Two U-shaped aluminium half-shells form the wall of a drone's battery. On each long side they leave an upright gap, 14 mm wide and 198.5 mm high, which this strip closes and bridges. The shells are 1.2 mm thick. Behind them, 5.4 mm remain to the edges of the lithium cells. Take the shells' outer face as datum. The strip should lie flush with it, tie the two edges together, and never bring metal near the cells. Floor and collar of the pack hold its ends. It sees little load beyond handling, but spray, sun and warmth up to about 60 °C. A pack has two gaps, which makes 6,000 strips a year.

The section never changes along the gap, so this is an extruded profile cut to 198.5 mm. PVC suits it: it insulates, bonds well, stands spray, and needs only a cheap die.

The section is a flat T. Its head is 13.6 mm wide, which leaves 0.2 mm on each side in the gap, and 1.2 mm thick, so it ends flush with the shells. Behind it a flange 30 mm wide and 2 mm thick reaches 8 mm under each shell. That overlap is the bonding area: 8 × 198.5 = 1,588 mm² for each edge. The flange takes 2 of the 5.4 mm before the cells and leaves 3.4 mm of air. As the section is symmetrical, a strip fits either way up.

CAD program (OpenSCAD, mm):

```openscad
// Battery spine.

$fn = 96;

WALL = 2.5;
FRAME_Z = 361;
BEAM_H = 80;
SEAL_SET = 0.5;
DECK_T = 1.5;
DECK_H = SEAL_SET + DECK_T;
FOAM_SET = 1;
GUIDE_LEDGE = DECK_H + FOAM_SET;
BATTERY_Z = 243;
SHELL_T = 1.2;
SHELL_GAP = 14;
COLLAR_Z = FRAME_Z + BEAM_H + GUIDE_LEDGE - BATTERY_Z;
SHELL_H = COLLAR_Z - WALL;
SPINE_SECTION = [
    [-SHELL_GAP / 2 + 0.2, 0],
    [-SHELL_GAP / 2 + 0.2, -SHELL_T],
    [-15, -SHELL_T],
    [-15, -SHELL_T - 2],
    [15, -SHELL_T - 2],
    [15, -SHELL_T],
    [SHELL_GAP / 2 - 0.2, -SHELL_T],
    [SHELL_GAP / 2 - 0.2, 0]
];

module battery_spine() {
    linear_extrude(height = SHELL_H)
        polygon(SPINE_SECTION);
}

battery_spine();
```
